- Holds the magnet ring of a motor encoder, 55 × 42 × 1.2 mm, true to a shaft that turns at 3,000 rpm.
- Datum: the shimmed end of the shaft's hub, z rearward. The hub has a 24 mm bore, free to 1.5 mm deep, and four M2 threads, 3 mm deep, on a 28 mm circle at 45° to its flats.
- The ring's front face lies at z 3; a chip reads its rear face across 0.4 mm.
- A fixed plate, 44 mm bore, surrounds it from z −0.5 to 1.5. Board standoffs reach in to radius 28 mm behind the plate.
- A second encoder hub turns slowly in the middle: a 21.6 mm sleeve, widening to 34 mm from z 2 on. It is glued to a centre tube, which unscrews and comes out to the rear once the boards are off.
- It comes off from the rear for brake service. Yearly need: 1,500.

This is a shallow dish that has to thread between a fixed plate and a slow hub. I turn it from 6061, which adds little inertia to the shaft.

A spigot of 23.99 mm, 1.2 mm long, centres it in the hub's bore. The body is 43 mm across where it passes the plate, 0.5 mm clear a side. It widens to 55 mm only at z 2, again 0.5 mm behind the plate. That flange is 1 mm thick and backs the whole magnet ring. A 41.96 mm register centres the ring with room for glue, and ends 0.2 mm below its reading face.

Inside, the 22.4 mm bore leaves 0.4 mm round the slow sleeve, and a 35.5 mm recess takes the 34 mm disc. The web between is 1.5 mm thick. Four countersunk M2 screws hold it, because raised heads would strike that disc. The disc also covers these screws and is wider than the bore, so for brake service the boards come off first, then the centre tube with the slow hub. Only then can the dish be unscrewed and lifted off to the rear.

The model, in OpenSCAD:

```openscad
// Ring carrier. Carries the motor encoder's ring, and is screwed to the brake hub.

$fn = 192;
eps = 0.01;

PILOT = 0.01;  // mean play of an H7/js6 spigot, off its diameter
BOND = 0.04;  // glue gap, on the diameter
SHIM_T = 0.2;  // each shim is picked from 0.1 to 0.4, in steps of 0.02, to suit the measured parts
EDGE = 0.3;  // lead-in and broken edge
STACK_L = 14;
WINDING_L = 5.5;
STACK_AT = 37;
WINDING_GAP = 1;
HUB_BORE = 24;
YOKE_T = 5.8;
YOKE_AT = STACK_AT + STACK_L + WINDING_L + WINDING_GAP;
AIR_GAP = 0.2;
ARMATURE_T = 1.5;
DISC_T = 1.5;
PLATE_T = 2;
PLATE_BORE = 44;
ARMATURE_AT = YOKE_AT + YOKE_T + AIR_GAP;
DISC_AT = ARMATURE_AT + ARMATURE_T;
PLATE_AT = DISC_AT + DISC_T;
POST_BORE = 2.2;
SINK_D = 4.5;  // ISO 10642 M2
HUB_AT = 61;
HUB_L = 5.8;
STANDOFF_L = 4;
ENCODER_BOARD_AT = PLATE_AT + PLATE_T + STANDOFF_L;
MOTOR_TRACK_D = 55;
MOTOR_TRACK_BORE = 42;
CHIP_T = 0.9;
CHIP_GAP = 0.4;
TRACK_T = 1.2;
BACKING_T = 1;
TRACK_AT = ENCODER_BOARD_AT - CHIP_T - CHIP_GAP - TRACK_T;
CARRIER_AT = HUB_AT + HUB_L + SHIM_T;
CARRIER_BORE = 22.4;
CARRIER_RECESS_D = 35.5;
CARRIER_WEB = 1.5;
CARRIER_SPIGOT = 1.2;
CARRIER_PCD = 28;
CARRIER_ANGLES = [for (k = [0:3]) 45 + 90 * k];
TRACK_Z = TRACK_AT - CARRIER_AT;

// Each corner is [diameter, z], with the size of its chamfer if it has one.
CARRIER_SECTION = [
    [CARRIER_BORE, -CARRIER_SPIGOT],
    [HUB_BORE - PILOT, -CARRIER_SPIGOT, 0.2],
    [HUB_BORE - PILOT, 0],
    [PLATE_BORE - 1, 0, EDGE],
    [PLATE_BORE - 1, TRACK_Z - BACKING_T],
    [MOTOR_TRACK_D, TRACK_Z - BACKING_T],
    [MOTOR_TRACK_D, TRACK_Z],
    [MOTOR_TRACK_BORE - BOND, TRACK_Z],
    [MOTOR_TRACK_BORE - BOND, TRACK_Z + BACKING_T, EDGE],
    [CARRIER_RECESS_D, TRACK_Z + BACKING_T],
    [CARRIER_RECESS_D, CARRIER_WEB],
    [CARRIER_BORE, CARRIER_WEB]
];

// The [radius, z] points of a section, with its chamfers.
function outline(corners) =
    let (plain = [for (c = corners) [c[0] / 2, c[1]]], n = len(plain))
    [for (k = [0:n - 1])
        let (here = plain[k], neighbours = [plain[(k + n - 1) % n], plain[(k + 1) % n]])
        each len(corners[k]) == 2
            ? [here]
            : [for (other = neighbours)
                here + (other - here) * corners[k][2] / norm(other - here)]];

// Places on a pitch circle, each with its x pointing outward.
module around(pcd, angles, z = 0) {
    for (a = angles)
        rotate([0, 0, a])
            translate([pcd / 2, 0, z])
                children();
}

// A through hole with a 90 degree countersink, down from z = 0.
module countersunk_hole(bore, sink_d, depth) {
    sink = (sink_d - bore) / 2;
    translate([0, 0, -depth - eps])
        cylinder(d = bore, h = depth + 2 * eps);
    translate([0, 0, -sink])
        cylinder(r1 = bore / 2, r2 = sink_d / 2 + eps, h = sink + eps);
}

difference() {
    rotate_extrude()
        polygon(outline(CARRIER_SECTION));
    around(CARRIER_PCD, CARRIER_ANGLES, CARRIER_WEB)
        countersunk_hole(POST_BORE, SINK_D, CARRIER_WEB + CARRIER_SPIGOT);
}
```
